A sliding guard on a robot cell is held shut by a lock sunk in the end face of the corner post. This part links the pane, its handle and the lock's bolt. Datum: the post's end face (x = 0), the pane's outer face (y = 0, positive outward) and the handle's middle (z = 0).

- The pane is 12 mm thick and ends at x = 4. It opens toward +x.
- Handle: two M6 screws through the pane at x = −60, z ±90.
- Lock bolt: M10, parallel to x, at y = −50, z = 0. Its Ø36 head seats at x = 15.
- A threaded strap for the bolt, 24 × 204 × 6 mm, lies behind that seat, held by M5 screws at z ±92.
- The lock holds 1,000 N against opening.
- 30 a year.

The pane runs along one side of the post and the lock is in the next, so the part has to reach round a corner. One fold in 3 mm S235 does it. One leg lies on the pane under the handle; the other stands across the post's end with its outer face at x = 15, where the bolt's head bears.

The 1,000 N pull acts about 52 mm from the middle of the leg on the pane. Over the full height of 228 mm the section modulus is 228 × 3² / 6 = 342 mm³, so the stress is 52,000 / 342 = 152 MPa. The long strap helps to spread the pull over that height.

The leg's inner face is at x = 12. With the 6 mm strap in place, 6 mm of air remains to the post. The Ø11 bolt hole and the other clearance holes are drilled or cut flat. Tumbling takes off the burrs that hands would meet, and powder coating follows.

The two free corners of the leg across the post are rounded to 4 mm, like the corners on the pane. They lie about 1.5 and 1.7 m above the floor and stand up to 700 mm past the post when the guard is open, where square ones could cut a face.

The model, in build123d:

```python
"""Handle plate. It lies on the sliding pane and reaches round the post. The head of the lock's bolt bears on the outside of its flange. X is the brief's x + 1600, Y the brief's z + 1610, and Z the brief's y."""

import math
from types import SimpleNamespace as Sizes
from build123d import *

CLEAR = {2.5: 2.9, 3: 3.4, 4: 4.5, 5: 5.5, 6: 6.6, 8: 9, 10: 11, 12: 13.5}  # ISO 273
TO_X = Rot(0, 90, 0)
LENGTH = 1600
WIDTH = 1200
SIDE = WIDTH / 2
PANE_T, PANE_GAP = 12, 14  # all panes are polycarbonate
END_DOOR = Sizes(y=(-515, 515), z=(850, 2355), thick=12, gap=3, hinge_y=520, hinges=(1163, 1603, 2043), lock_y=-498, locks=(1160, 2047))
HANDLE = Sizes(holes=180, z=1610, high=55, seat=14, plate=3, slider_x=1540, door_y=-500)


def corners(points):
    """A face through points (x, y); a third number rounds that corner."""
    with BuildSketch() as face:
        with BuildLine():
            ends = []
            for a, b, c in zip(points[-1:] + points[:-1], points, points[1:] + points[:1]):
                at, back, on = Vector(b[:2]), (Vector(a[:2]) - Vector(b[:2])).normalized(), (Vector(c[:2]) - Vector(b[:2])).normalized()
                radius, half = b[2] if len(b) > 2 else 0, math.radians(back.get_angle(on)) / 2
                ends.append((at + back * radius / math.tan(half), at + on * radius / math.tan(half)))
                if radius:
                    ThreePointArc(ends[-1][0], at + (back + on).normalized() * radius * (1 / math.sin(half) - 1), ends[-1][1])
            for (_, start), (end, _) in zip(ends, ends[1:] + ends[:1]):
                if (end - start).length > 1e-6:
                    Line(start, end)
        make_face()
    found = face.sketch.face()
    return found if found.normal_at().Z > 0 else -found


def rod(d, z0, z1, mode=Mode.ADD):
    add(Solid.make_cylinder(d / 2, abs(z1 - z0), Plane((0, 0, min(z0, z1)))), mode=mode)


def hole(d, depth):
    rod(d, -depth, 0, Mode.SUBTRACT)


def flange(sheet, a, b, angle, reach, t, outline=None):
    """Bends a flange up (or down) from the edge a to b of a sheet that lies on a plane, to the edge's left. Gives the flange's plane."""
    along = (Vector(b) - Vector(a))
    edge = Plane(sheet.from_local_coords(a), sheet.x_dir * along.X + sheet.y_dir * along.Y, sheet.z_dir)
    pivot = Axis(edge.from_local_coords((0, 0, 2 * t if angle > 0 else -t)), edge.x_dir * math.copysign(1, angle))
    add(Solid.revolve(edge * Face(Wire.make_polygon([(0, 0, 0), (along.length, 0, 0), (along.length, 0, t), (0, 0, t)])), abs(angle), pivot))
    hinge = Pos(0, 0, 2 * t if angle > 0 else -t)
    leaf = Plane(edge.location * hinge * Rot(angle, 0, 0) * hinge.inverse())
    extrude(leaf * (outline or corners([(0, 0), (along.length, 0), (along.length, reach), (0, reach)])), t, dir=leaf.z_dir)
    return leaf


def on_end(y, z, x=LENGTH):
    """A place on the right end: X across the cell, Y up, Z out."""
    return Plane((x, y, z), (0, 1, 0), (1, 0, 0)).location


GUARD_LOCK = Sizes(bolt=8, reach=25, mouth=12, head=(36, 10), thread=10, nut=(16, 5), sunk=(22, 44, 46), face=(30, 170, 4), screws=(-72, 72), play=1.5)
SWITCHES = {"slider": on_end(-SIDE + 24, HANDLE.z), **{f"door {k + 1}": on_end(END_DOOR.lock_y, z) for k, z in enumerate(END_DOOR.locks)}}
BOLT_SEAT = END_DOOR.gap + END_DOOR.thick  # from a lock's face to its bolt's head
STRAP = Sizes(size=(24, 204, 6), screws=(-92, 92))  # the sliding pane's bolt is screwed into it
SLIDER_FACE = -SIDE - PANE_GAP - PANE_T

t, x0, z0, z1 = HANDLE.plate, LENGTH - 98, HANDLE.z - 114, HANDLE.z + 114
x1, lock = LENGTH + BOLT_SEAT - 2 * t, SLIDER_FACE - SWITCHES["slider"].position.Y
high, reach = z1 - z0, GUARD_LOCK.head[0] / 2 - lock
with BuildPart() as plate:
    extrude(corners([(x0, z0, 4), (x1, z0), (x1, z1), (x0, z1, 4)]), t)
    # The flange's free corners are round, as they stand out at face height when the guard is open
    flange(Plane.XY, (x1, z1), (x1, z0), -90, reach, t, corners([(0, 0), (high, 0), (high, reach, 4), (0, reach, 4)]))
    with Locations([(HANDLE.slider_x, HANDLE.z + way * HANDLE.holes / 2, t) for way in (1, -1)]):
        hole(CLEAR[6], t)
    with Locations(Pos(x1 + 2 * t, HANDLE.z, lock) * TO_X):
        hole(CLEAR[GUARD_LOCK.thread], t)
        with Locations([(0, y) for y in STRAP.screws]):
            hole(CLEAR[5], t)

result = plate.part
```
